When our sensor table is carried, a small pin must keep each shaft from turning. Design that pin; the notch it drops into will be cut to suit it.

The pin sits in a 3.98 mm hole, 11.2 mm from the shaft's axis, in a steel plate that lies from 16.5 to 18.7 mm above the shaft's mounting face. The plate moves 0.8 mm outward to lock. The disc with the notch has its face at 20.0 mm. Away from the notch, the pin's end rubs on that face.

Someone pushing the table by hand loads the pin sideways with 450 N, and this must not drive it out: only 2.1 N of springs hold it in. A magnet draws it back with only about 4.4 N, while the motor holds the shaft centred within the pin's play, so it must never jam. 100 a year.

The end rubs on the disc and takes 450 N on a small area, so the pin is O1 tool steel, turned with stock, hardened, then ground.

The working end is a cone of 5° a side. Its tangent is 0.087, below the friction of steel on steel at about 0.15, so a side load does not push it out. The same friction holds a loaded pin against the magnet: at 450 N, drawing it would take about 450 x (0.15 - 0.087) = 28 N at the cone alone, besides the springs and the loaded plate's friction in its guides. It therefore comes out only once the hand is off the table and the motor holds the shaft centred. Such a slim cone would wedge if it bottomed in the notch. A collar 5.5 mm across therefore lands on the disc first and sets the depth.

Drawn back, the flat 4 mm tip is at 19.8 mm, 0.2 mm clear of the disc. Locked, it stands 0.6 mm in. The load acts about 0.8 mm from the plate: 450 x 0.8 / 6.3 = 57 MPa of bending in the 4 mm section. The 4.0 mm shank is pressed 0.02 mm tight, up to the collar.

CAD program (build123d, mm):

```python
"""Lock pin."""

import math
from build123d import *

EDGE = 0.3  # edge break and lead-in
NUT_Z = 22
SHELL_TOP = 16.5
LOCK_STROKE = 0.8
ARMATURE_T = 2.2
ARMATURE_TOP = SHELL_TOP + ARMATURE_T
LOCK_PIN_D = 4
LOCK_CONE = 5
LOCK_PIN_Z = 16.6
LOCK_TIP_Z = 19.8
LOCK_COLLAR_D = 5.5
DISC_T = 2
DISC_Z = NUT_Z - DISC_T
LOCK_CONE_Z = DISC_Z - LOCK_STROKE  # the face of the pin's collar


def cone_r(z):
    """Radius of the released lock pin's cone at a height."""
    return LOCK_PIN_D / 2 + (LOCK_TIP_Z - z) * math.tan(math.radians(LOCK_CONE))


def half_section(*points):
    """A (radius, height) outline to revolve about z."""
    with BuildSketch(Plane.XZ) as outline:
        Polygon(*points, align=None)
    return outline.sketch


r, collar = LOCK_PIN_D / 2, LOCK_COLLAR_D / 2
with BuildPart() as pin:
    revolve(half_section((0, LOCK_PIN_Z), (r - EDGE, LOCK_PIN_Z), (r, LOCK_PIN_Z + EDGE), (r, ARMATURE_TOP), (collar, ARMATURE_TOP), (collar, LOCK_CONE_Z),
                         (cone_r(LOCK_CONE_Z), LOCK_CONE_Z), (r, LOCK_TIP_Z), (0, LOCK_TIP_Z)), Axis.Z)

result = pin.part
```
